- The tub of a swappable 72 V robot battery that people carry by hand. 1,000 a year.
- Datum: the middle of the floor's outer face, z toward the open side, y along the pack.
- It holds a block of forty lithium cells, 95.8 × 192 × 72.2 mm and 2.85 kg. A flat lid is bonded on the rim and on the cells, flush with them, at z 86.
- An electronics module, 60 × 100 × 8 mm, lies under the cells on the floor, from x −40 to 20 and y −30 to 70.
- A socket, 19 × 35 mm with 3 mm corners, comes through the floor at y −53.
- The pack slides floor first into a bay of 101 × 203 mm, 20 deep, whose own floor is open from x 14 to 43 and y −6 to 94. Beyond the bay the next pack's middle is 108 mm away.
- The material must put itself out after a cell fault.

A tub with one open side suits a mould that opens straight, and flame-retardant PC-ABS (V0) puts itself out. The gate is on the rim, where the lid hides it.

A failing cell gives off several litres of gas into about half a litre of free room. Without a vent, each bar pushes on the lid with some 2 kN, and the pack can burst in someone's hand. So the floor has a 16 mm hole at x 28, y 82, closed by a bonded vent film that bursts at low pressure. There it is clear of the module and the ribs, lies over the opening in the bay's floor, and still comes out of a straight mould.

The floor measures 100 × 202 mm. The sides open by 0.55° for the mould, and that same slope guides the pack into its bay: at 20 mm deep there are still about 0.3 mm on each side. At the rim the case is 101.7 mm wide, so two packs side by side keep 6 mm between them.

The wall is 2 mm. It leaves just over 0.2 mm beside the cell block, whose weight hangs on the bonded lid when the pack is lifted.

Six ribs along the long walls end at z 13.8. The cells stand on them, so they come level with the rim, and their weight stays off the 8 mm module on the floor. The socket's window is 19.3 × 35.3 mm, which leaves 0.15 mm all round. A moulded opening of 35 mm varies by about ±0.1 mm, and so does the socket, so with only 0.02 mm to spare some sockets do not go in. The socket's collar inside, 1.5 mm wider all round than the socket, covers the gap.

The model, in CadQuery:

```python
"""Battery case."""

import math
import cadquery as cq


def tan(degrees):
    return math.tan(math.radians(degrees))


PACK_AT = (54, 140)
SOCKET = (54, 193)
PACK, PACK_WALL, CELL = (100, 202, 86), 2, (21.2, 70.2)  # the case at its floor; a 21700 cell
CELLS_AT = PACK[2] - CELL[1] - 1
PLUG_AT = (SOCKET[0] - PACK_AT[0], PACK_AT[1] - SOCKET[1])
SOCKET_PLAY = 0.15  # all round the socket; its moulded window and the socket each vary by about 0.1 either way
VENT = (28, 82, 8)  # middle and radius of the hole under the vent film, over the opening in the bay's floor


def pack_section(z, inset=0):
    """The outline of a battery case at a height; it opens by the draft."""
    by = z * tan(0.55) - inset
    outline = cq.Sketch().rect(PACK[0] + 2 * by, PACK[1] + 2 * by).vertices().fillet(8 + by).reset()
    return outline.moved(cq.Location(cq.Vector(0, 0, z)))


def pack_body(z0, z1, inset=0):
    return cq.Workplane("XY").placeSketch(pack_section(z0, inset), pack_section(z1, inset)).loft(ruled=True)


def socket_window():
    return (
        cq.Workplane("XY", origin=(*PLUG_AT, 0))
        .rect(19 + 2 * SOCKET_PLAY, 35 + 2 * SOCKET_PLAY)
        .extrude(PACK_WALL)
        .edges("|Z")
        .fillet(3 + SOCKET_PLAY)
    )


def pack_room():
    """The room in a case, less the six ribs that the cells stand on."""
    rib = (
        cq.Workplane("XY")
        .rect(8 + 2 * 0.8, 2 * 0.8)
        .workplane(offset=CELLS_AT - 1)
        .rect(8 + 2 * 0.6, 2 * 0.6)
        .loft(ruled=True)
        .val()
    )
    ribs = cq.Workplane("XY").rarray(2 * 46, 80, 2, 3).eachpoint(lambda loc: rib.moved(loc))
    return pack_body(PACK_WALL, PACK[2] + 1, PACK_WALL).cut(ribs)


vent = cq.Workplane("XY").center(*VENT[:2]).circle(VENT[2]).extrude(PACK_WALL)

result = (
    pack_body(0, PACK[2])
    .cut(pack_room())
    .cut(socket_window())
    .cut(vent)  # lets a failing cell's gas out
)
```
